Each running wheel of a tracked robot needs a soft tread between its plastic rim and the inside of the rubber track.

- Datum: the wheel's centre. The rim is glass-filled nylon, 110 mm in diameter at the middle and 109.4 mm at its faces, 32 mm wide.
- The track's inner face runs 65 mm from the axle.
- Guide lugs on the track pass 4 mm from the wheel's inner face and may rub along it in turns.
- Load: 200 N a wheel, 400 N when half of them carry the robot. Speed: up to 350 rpm.
- The tread must not creep or come off in skid turns.
- Wet, muddy and gritty; summer heat.
- 2,000 a year.

Skid turns push the tread sideways off its rim, so a ring that is only stretched on would walk. I mould the rubber onto the primed wheel, which stands in the mould as an insert. The bond then holds over the whole width, and the rim needs no flanges that could catch the lugs. At 2,000 a year the mould pays.

Natural rubber resists tearing by grit and springs back after each turn under load. The tyre fills the 10 mm between rim and track. It is as wide as the rim, so no lip hangs over to be peeled off.

The tread's edges are rounded to 4 mm, so a lug that comes in askew slides past instead of cutting the corner. From the middle the tread falls by 0.3 mm in radius to each face, which lets the wheel leave both halves of the mould.

CAD program (CadQuery, mm):

```python
"""Tyre."""

import cadquery as cq

WHEEL_R = 65
WHEEL_HALF = 16
RIM_OUT = 55
MOULD_DRAFT = 0.3

TYRE_TREAD = [(WHEEL_R - MOULD_DRAFT, WHEEL_HALF), (WHEEL_R, 0), (WHEEL_R - MOULD_DRAFT, -WHEEL_HALF)]

tyre = (
    cq.Workplane("XZ")
    .polyline([(RIM_OUT, 0), (RIM_OUT - MOULD_DRAFT, WHEEL_HALF), *TYRE_TREAD, (RIM_OUT - MOULD_DRAFT, -WHEEL_HALF)])
    .close()
    .revolve(360, (0, 0), (0, 1))
    .faces("|Z")
    .edges(cq.selectors.RadiusNthSelector(-1))
    .fillet(4)
)

result = tyre
```
